Boom sections that slide in one another need something to run on. This part rides on the tail of a hexagonal steel section, on one of its four sloping faces, and slides along the painted inside of the next section, 7 mm away. The tail's wall is 6 mm thick and has two round holes of 25 mm, 56 mm apart along the boom. The face is about 77 mm wide between its corners. At full reach one pad bears some 12 kN, and sliding drags it lengthwise either way. Grit and water get in, and greasing is rare. A machine takes four, so 80 are made a year.

Acetal slides on paint without grease, takes up little water and mills cleanly from bar. The pad is 100 × 60 mm, which keeps it on the flat of the face. Outside its two pegs 5,000 mm² is backed by steel, so 12 kN presses with 2.4 MPa.

It is 6.3 mm thick. That leaves 0.7 mm of the 7 mm gap as play, which the scatter of welded and painted tubes needs.

Screws would put metal close to the sliding face. Two pegs, milled in one with the pad, hold it instead. At friction 0.2 the drag is 2.4 kN, or 2.4 MPa of shear in two pegs of 25 mm. They are 0.08 mm oversize, to press into their holes, and 5 mm long, so they end 1 mm short of the inside of the wall and can't touch what moves there.

CAD program (OpenSCAD, mm):

```openscad
// Second tail pad.

$fn = 96;

BUSH_PRESS = 0.08;
FLATS = [160, 134, 108, 82];
SHELL_T = 6;
PAD_LENGTH = 100;
PAD_WIDTHS = [60, 45, 30];
PAD_PLAY = 0.7;
PAD_T = (FLATS[0] - FLATS[1]) / 2 - SHELL_T - PAD_PLAY;
PAD_PEGS = [25, 20, 12];
PAD_PEG_X = [-28, 28];
eps = 0.01;

// A rectangular plate on z = 0, with rounded corners.
module flat_plate(size, radius) {
    linear_extrude(size[2])
        offset(r = radius)
            square([size[0] - 2 * radius, size[1] - 2 * radius], center = true);
}

k = 0;

union() {
    flat_plate([PAD_LENGTH, PAD_WIDTHS[k], PAD_T], 4);

    // Pegs, sunk into the plate by eps
    for (x = PAD_PEG_X)
        translate([x, 0, 1 - SHELL_T])
            cylinder(d = PAD_PEGS[k] + BUSH_PRESS, h = SHELL_T - 1 + eps);
}
```
